Four fuse holders side by side at 17.8 mm pitch have to be joined into one output at their upper terminals. Every holder adds 10 A, 15 A at worst, and the total leaves by a lug clamped in the fourth terminal. From the holders' end face, the mouths are 9.6 mm wide and take 2 mm of thickness; the clamps grip between 3 and 12 mm inside. The joining part must stay 2 mm off the end face and within 13.5 mm of it, where an insulating sheath covers it. No section may carry more than 3.5 A/mm². The box is sealed, and the yearly need is 30,000.

The current isn't even along this part, so neither are its pins. The first three carry 15 A at worst, and 5 x 1.5 mm gives 2 A/mm². The fourth passes on the 45 A of the other three strings: at 5 mm it would run at 6 A/mm², so it is 8.6 mm wide, which brings it to 3.5 and still enters the 9.6 mm mouth. The bar itself, 11.5 x 1.5 mm, sees the same 45 A at 2.6 A/mm².

Pins are 12.5 mm long. With the bar 2 mm off the holders they reach 10.5 mm in, so the clamps grip 7.5 mm of them.

One flat blank does it all: 1.5 mm copper strip, cut in a die, tumbled and tinned. There are no bends and no joints. All corners are rounded to 0.8 mm, which spares the die and helps the pins find their mouths.

CAD program (CadQuery, mm):

```python
"""Comb busbar. Y = 0 is the bar's edge at the pins' roots, 2 mm off the holders' end face; the pins point to -Y."""

import cadquery as cq

MODULE = 17.8
STRINGS = 4
COMB_T, COMB_PINS, COMB_PIN_L, COMB_BAR, COMB_R = 1.5, (5, 5, 5, 8.6), 12.5, 11.5, 0.8  # comb for 17.8 modules; the last pin carries the sum


def comb_outline():
    pins = [((i - (STRINGS - 1) / 2) * MODULE + side * width / 2, y)
            for i, width in enumerate(COMB_PINS) for side, y in ((-1, 0), (-1, -COMB_PIN_L), (1, -COMB_PIN_L), (1, 0))]
    return [*pins[1:-1], (pins[-1][0], COMB_BAR), (pins[0][0], COMB_BAR)]


comb = (
    cq.Workplane("XY")
    .polyline(comb_outline())
    .close()
    .extrude(COMB_T)
    .edges("|Z")
    .fillet(COMB_R)
)

result = comb
```
